An underwater vehicle is trimmed with about 8 kg low in its tail, in steps no coarser than 1.5 kg. The weights lie in a ring with a 254 mm bore, 120 mm long. Cables cross the ring, so everything must stay more than 25 mm below its axis. One more lead comes in low at the forward end and climbs within the ring's first 25 mm, which must stay free. A frame closes the ring's after end and has two M8 threads, 100 mm to either side of the axis and 46 mm below it. Design one weight that can be added or taken away singly; the air inside is dry but may be damp after service.

Steps of up to 1.5 kg suggest a stack of equal plates. Each is a segment of a 252 mm disc, 10 mm thick, cut off 30 mm below the axis. Its area of about 17,300 mm² gives 17,300 × 10 × 7.85 × 10⁻⁶ = 1.36 kg, so six make 8.1 kg and take up 60 mm of the ring.

Mild steel is cheap and laser-cut in one pass, with no mould to make; zinc plating keeps off rust. Lead would be more compact, but the ring has length to spare.

The curved edge leaves 1 mm to the bore. Two 10 mm holes pass the M8 screws with enough play for a stack that isn't quite in line. They keep 11 mm of steel to both the straight and the curved edge. The corners are rounded to 5 mm for the hands and the cables.

The part in CadQuery (millimetres):

```python
"""Ballast plate. Lies low in a joint ring's bore, on the frame behind it."""

import math

import cadquery as cq

RING_BORE = 254
TRIM_T = 10
FRAME_BAR = -30
BALLAST_D = RING_BORE - 2
BALLAST_SCREWS = [(-100, -46), (100, -46)]

half_chord = math.sqrt((BALLAST_D / 2) ** 2 - FRAME_BAR**2)

plate = (
    cq.Workplane("XY")
    .moveTo(-half_chord, FRAME_BAR)
    .threePointArc((0, -BALLAST_D / 2), (half_chord, FRAME_BAR))
    .close()
    .extrude(TRIM_T)
    .edges("|Z")
    .fillet(5)
    .faces(">Z")
    .workplane(origin=(0, 0, TRIM_T))
    .pushPoints(BALLAST_SCREWS)
    .hole(TRIM_T)
)

result = plate
```
